Four of these keep the propellers of a 146 g toy aircraft off walls and furniture, one at each corner. That makes 160,000 a year. Datum: the rotor's axis and the flat roof of the pod below it; angles from the outward direction.

- Propeller: 136 mm across. Its lowest edge is 18.7 mm above the roof near the hub and 21 mm at the tip.
- Neighbouring rotor axes are 159 mm away, at 135° to either side; their guards must not touch.
- Pod: a round drum, 25.8 mm across. In its roof are two holes, 3.4 mm across and 5.2 mm deep, 10 mm from the axis at ±38°. Between them stands a sprung hook, its face 7.8 mm out; its barb reaches 1 mm further, 3.55 mm above the roof.
- A shaft tower 10.7 mm across stands on the axis.
- Reach: 90 mm from the axis at most, for the box.
- Load: a fall from 1 m onto one guard, 1.4 J.
- Parents replace it at home.

A guard that takes 1.4 J should bend rather than resist, so it is moulded in PP, which is light and springs back from knocks. It does not spring back from the whole fall. Spokes and bow hold some 2300 mm³; bent until they yield, at 30 MPa and with a modulus of 1300 MPa, they store at most 30² / (6 × 1300) × 2300 = 265 mJ, a fifth of the 1.4 J. If one guard takes the fall alone, the rest bends it for good and may reach the blades and the pod, and parents then fit a new guard. To spring back from it all, spokes and bow would need about 12,000 mm³, or 11 g a guard, which is too heavy for a 146 g aircraft.

The bow is an arc at 82 mm radius over about 96 degrees, facing outward. A full ring would meet its neighbour, since two radii make 164 mm and the axes are 159 mm apart. The bar is 2.5 mm wide, and its inner face clears the blade tips by 11.5 mm in plan.

Two spokes, 4 mm wide at the root and 3 mm at the tip, sweep up from the pod's roof to the bow. They stay under the blades all the way.

The root sits on two pegs, 3.3 mm across and 5 mm long, whose crush ribs take up the play in the holes. A square ledge 3.5 mm high slips under the hook's barb, with a lead-in below that pushes the hook back. No screw is needed.

The parting line follows the middle of the spokes, and the edges of spokes and bow are rounded for hands.

The model, in CadQuery:

```python
"""Guard. About the rotor's axis, at its height over the floor."""

import math
import cadquery as cq

PLAY = 0.1  # between mouldings
DRUM_R = 12.9
DRUM_TOP = 42.3
HOOK_U = 7.8
HUB_TOP = 69
GUARD_R, GUARD_ANGLE, GUARD_BAR, GUARD_CORNER, GUARD_EDGE = 82, 48, 2.5, 8, 0.7
SPOKE_ROOT_W, SPOKE_TIP_W = 4, 3
ROOT_R, ROOT_H, ROOT_LEDGE_W = 8.1, 3.5, 6
GUARD_SWEEP = [(DRUM_R + 1, DRUM_TOP + ROOT_H / 2, ROOT_H), (27, 44.5, 3.3), (42, 46.4, 3.2), (57, 49.3, 3.1), (72, 52.9, 2.9), (86, 56.4, 2.7)]  # radius, middle height, depth
PEG_R, PEG_ANGLE, PEG_D, PEG_L = 10, 38, 3.3, 5
CRUSH_R, CRUSH = 0.4, 0.04  # crush ribs: their radius, and how far they are flattened


def turned(*profile):
    """A round body about z from corners (radius, z)."""
    return cq.Workplane("XZ").polyline(profile).close().revolve()


def bar(width, *profile):
    """A profile of corners (x, z), width wide about y = 0."""
    return cq.Workplane("XZ").polyline(profile).close().extrude(width / 2, both=True)


def crush_ribs(r, count, z0, z1):
    """Drafted beads on a circle, whose lower ends are pointed."""
    bead = turned((0, z0), (CRUSH_R / 2, z0), (CRUSH_R, z0 + 1), (CRUSH_R + (z1 - z0 - 1) / 100, z1), (0, z1))
    return cq.Workplane().polarArray(r, 0, 360, count).eachpoint(lambda loc: bead.val().moved(loc))


def polar(r, degrees):
    return r * math.cos(math.radians(degrees)), r * math.sin(math.radians(degrees))


def guard_band(low, high):
    """The round sheet in which a guard lies, from low to high in halves of its depth."""
    rows = [(0, *GUARD_SWEEP[0][1:]), *GUARD_SWEEP]
    under, over = ([(r, z + k * depth / 2) for r, z, depth in rows] for k in (low, high))
    section = cq.Workplane("XZ")
    for line in (under, over):
        section = section.moveTo(*line[0]).lineTo(*line[1]).spline(line[1:], tangents=[(1, 0), (1, 0.2)])
    section = section.moveTo(*under[0]).lineTo(*over[0]).moveTo(*under[-1]).lineTo(*over[-1])
    return section.wire().revolve()


def guard_sector(side, r0, r1, corner):
    """The plan out to the spokes' outer (1) or inner (-1) faces, between two radii."""
    near, far = (GUARD_ANGLE + side * math.degrees(math.asin(w / 2 / r)) for w, r in ((SPOKE_ROOT_W, r0), (SPOKE_TIP_W, r1)))
    return (
        cq.Sketch()
        .arc(polar(r0, -near), (r0, 0), polar(r0, near))
        .segment(polar(r0, near), polar(r1, far))
        .arc(polar(r1, far), (r1, 0), polar(r1, -far))
        .segment(polar(r1, -far), polar(r0, -near))
        .assemble()
        .vertices(">X")
        .fillet(corner)
        .reset()
        .vertices("<X")
        .fillet(1)
        .reset()
    )


opening = cq.Workplane().placeSketch(guard_sector(-1, DRUM_R, GUARD_R - GUARD_BAR, GUARD_CORNER - GUARD_BAR)).extrude(HUB_TOP)
guard = (
    cq.Workplane()
    .placeSketch(guard_sector(1, ROOT_R, GUARD_R, GUARD_CORNER))
    .extrude(HUB_TOP)
    .cut(opening)
    .intersect(guard_band(-1, 1), clean=True)
    .edges("not |Z")
    .filter(lambda e: e.geomType() != "CIRCLE" or abs(e.radius() - GUARD_SWEEP[0][0]) > 0.01)
    .fillet(GUARD_EDGE)
)

face, top, tip = HOOK_U + PLAY, DRUM_TOP + ROOT_H, DRUM_TOP - PEG_L
guard = guard.union(bar(ROOT_LEDGE_W, (face + 0.8, DRUM_TOP), (PEG_R, DRUM_TOP), (PEG_R, top), (face, top), (face, DRUM_TOP + 1.2)))  # a square ledge for the hook, with a lead-in below

# pegs
peg = turned((0, DRUM_TOP + 1), (PEG_D / 2, DRUM_TOP + 1), (PEG_D / 2, DRUM_TOP), (PEG_D / 2 - 0.06, tip + 0.4), (PEG_D / 2 - 0.35, tip), (0, tip))
peg = peg.union(crush_ribs((PEG_D + PLAY) / 2 - 0.033 - CRUSH_R + CRUSH, 4, tip + 0.4, DRUM_TOP + 1))
pegs = cq.Workplane().polarArray(PEG_R, -PEG_ANGLE, 2 * PEG_ANGLE, 2).eachpoint(lambda loc: peg.val().moved(loc))

result = guard.union(pegs)
```
